An 18 mm sliding rod carries a cutting head and is locked by hand where it leaves its guide. The guide ends in a slit nose; this part must squeeze the nose on the rod. Distances run outward along the rod from the part's inner face, when locked.
- Nose: M27 × 1.5 thread to 6.5 mm; then a neck of 24.4 mm diameter; from 9.5 to 14 mm a cone falling from 24.4 to 22.8 mm.
- Rod: passes right through and slides when unlocked.
- Hand lever: glued in radially by a 6 mm pin, 7 mm long; its tip is 53 mm from the rod's axis.
- 45 N on the lever should hold about 250 N along the rod.
- Gloved hands, wet grit. 100 a year.

Turning the collar has to become an even squeeze, so its bore copies the nose: a 27 mm thread, a short relief, then the same cone, 10° a side. The thread draws cone over cone, and the slit nose closes on the rod from all sides.

The cone runs 0.75 mm past the nose's tip, which leaves travel for tightening and wear. Beyond it a 19 mm hole lets the rod through with 0.5 mm all round.

I turn it from 7075-T6 bar in one clamping, so thread and cone share an axis. At 46 mm outside and 16 mm long it can be spun by hand in a glove once loose. The lever's hole is blind, so the pin can't reach the nose. The holding force depends on a greased cone and is still to be tested.

The part in CadQuery (millimetres):

```python
"""Lock collar. Its cone closes the guide's slit nose on the rod.

z runs outward from the collar's inner face; the negative constants count from a point on the rod 27 mm further in.
"""

import math
import cadquery as cq

POINT = 140
COLLAR_D, COLLAR_L, COLLAR_X, COLLAR_HOLE = 46, 16, -27, 19
NOSE_THREAD = 27
NOSE_CONE_D = 24.4
NOSE_TIP_D = 22.8
NOSE_THREAD_END = -33.5
NOSE_CONE = -36.5
NOSE_END = -41
LEVER_AT = 10
LEVER_PIN_D = 6
LEVER_PIN_L = 7


def point(d, angle=POINT):
    """How far a drill's point runs ahead of its full diameter."""
    return d / 2 / math.tan(math.radians(angle / 2))


COLLAR_THREAD_L, COLLAR_CONE, COLLAR_CONE_END = COLLAR_X - NOSE_THREAD_END, COLLAR_X - NOSE_CONE, COLLAR_X - NOSE_END + 0.75
COLLAR_CONE_D = NOSE_CONE_D - (NOSE_CONE_D - NOSE_TIP_D) * (COLLAR_CONE_END - COLLAR_CONE) / (NOSE_CONE - NOSE_END)
LOCK_COLLAR = [(NOSE_THREAD, 0), (COLLAR_D, 0), (COLLAR_D, COLLAR_L), (COLLAR_HOLE, COLLAR_L), (COLLAR_HOLE, COLLAR_CONE_END), (COLLAR_CONE_D, COLLAR_CONE_END), (NOSE_CONE_D, COLLAR_CONE), (NOSE_THREAD + 0.4, COLLAR_CONE), (NOSE_THREAD + 0.4, COLLAR_THREAD_L), (NOSE_THREAD, COLLAR_THREAD_L)]

collar = (
    cq.Workplane("XZ")
    .polyline([(d / 2, z) for d, z in LOCK_COLLAR])
    .close()
    .revolve(360, (0, 0, 0), (0, 1, 0))
    .edges("%CIRCLE")
    .edges(cq.selectors.RadiusNthSelector(-1))
    .chamfer(1)
)

pin_r, drill_r = LEVER_PIN_D / 2, (LEVER_PIN_D - 0.2) / 2
pin_end = COLLAR_D / 2 - (LEVER_PIN_L + 0.3)
drill_end = COLLAR_D / 2 - (LEVER_PIN_L + 0.9)
lever_hole = (
    cq.Workplane("XZ", origin=(0, 0, LEVER_AT))
    .polyline([
        (COLLAR_D / 2, 0),
        (COLLAR_D / 2, pin_r),
        (pin_end, pin_r),
        (pin_end, drill_r),
        (drill_end, drill_r),
        (drill_end - point(2 * drill_r), 0),
    ])
    .close()
    .revolve(360, (0, 0, 0), (1, 0, 0))
)

result = collar.cut(lever_hole)
```
